A wafer robot's fork, 4 mm thick, lies with its root on a ledge of the hand, and this part presses it down there; 60 are needed a year. From the wrist axis, x forwards, the ledge is 116 mm wide and runs from x = 95 to 146, round a housing nose 80 mm wide that ends at x = 133 with rounded corners; M3 threads under the fork are at (102, ±48.5), (121, ±48.5), (140.5, ±48.5) and (140.5, ±16), pads stand on the fork from x = 147.5, and the wafer's rim, 1 mm above the fork, lies at x = 152 when gripped and can lie back to about x = 150 before that. If the fork's tip hits a station, 41 N act sideways at x = 449, and dilute acids, alkalis and peroxide splash everything.

One U-shaped plate round the nose reaches all eight screws and spreads their force over the fork's root. It is milled from aluminium and coated with fluoropolymer.

It keeps 0.5 mm from the nose and ends at x = 146, short of the pads, 6 mm from the gripped wafer and about 4 mm from one that lies fully back. The arms are 17.5 mm wide and the bridge in front is 12.5 mm.

The sideways blow gives 41 N x 0.33 m = 13 N m about the middle of the clamp. Shared among eight screws, on average 44 mm out, that is about 37 N each, which friction under the plate can hold.

The plate is 4 mm thick, so a 2.4 mm pan head sinks flush and still has 1.6 mm under it. The upper outside edges have a 0.6 mm chamfer, so no sharp edge faces the wafer or a hand.

The model, in CadQuery:

```python
"""Clamp plate. x counts from the wrist axis; the fork's top, on which the plate lies, is at z = 175."""

import cadquery as cq

CLEARANCE = {2: 2.4, 2.5: 2.9, 3: 3.4, 4: 4.5, 5: 5.5, 6: 6.6}
COUNTERBORE = {2: 4.5, 2.5: 5, 3: 6.2, 4: 7.6, 5: 9.5, 6: 11}
BOX_X0, BOX_X1, BOX_Y, NOSE_X, NOSE_Y = 47, 95, 62, 133, 40
LEDGE_X, ROOT_Y = 146, 58
FORK_TOP = 175
CLAMP_TOP = 179
CLAMP_CHAMFER = 0.6


def both_sides(*points):
    return [(x, side * y) for x, y in points for side in ((1, -1) if y else (1,))]


CLAMP_HOLES = both_sides((102, 48.5), (121, 48.5), (140.5, 48.5), (140.5, 16))


def layer(points, z0, z1):
    return cq.Workplane("XY", origin=(0, 0, z0)).polyline(points).close().extrude(z1 - z0)


def mirrored(half):
    return [(x, -y) for x, y in half] + half[::-1]


def box_room(gap=0):
    """The box and its rounded nose, or the room that they need."""
    x1, nose_x, nose_y = BOX_X1 + gap, NOSE_X + gap, NOSE_Y + gap
    points = mirrored([(BOX_X0, BOX_Y), (x1, BOX_Y), (x1, nose_y), (nose_x, nose_y)])
    return (
        layer(points, FORK_TOP, CLAMP_TOP)
        .edges("|Z and >X")
        .fillet(25 + gap)
        .edges("|Z")
        .filter(lambda e: abs(e.Center().x - x1) + abs(abs(e.Center().y) - nose_y) < 0.01)
        .fillet(12 - gap)
    )


clamp_outline = mirrored([(BOX_X0, ROOT_Y), (LEDGE_X - 3, ROOT_Y), (LEDGE_X, ROOT_Y - 3)])

plate = (
    layer(clamp_outline, FORK_TOP, CLAMP_TOP)
    .faces(">Z")
    .edges()
    .chamfer(CLAMP_CHAMFER)
    .cut(box_room(0.5))
    .faces(">Z")
    .workplane(origin=(0, 0, CLAMP_TOP))
    .pushPoints(CLAMP_HOLES)
    .cboreHole(CLEARANCE[3], COUNTERBORE[3], 2.4)
)

result = plate
```
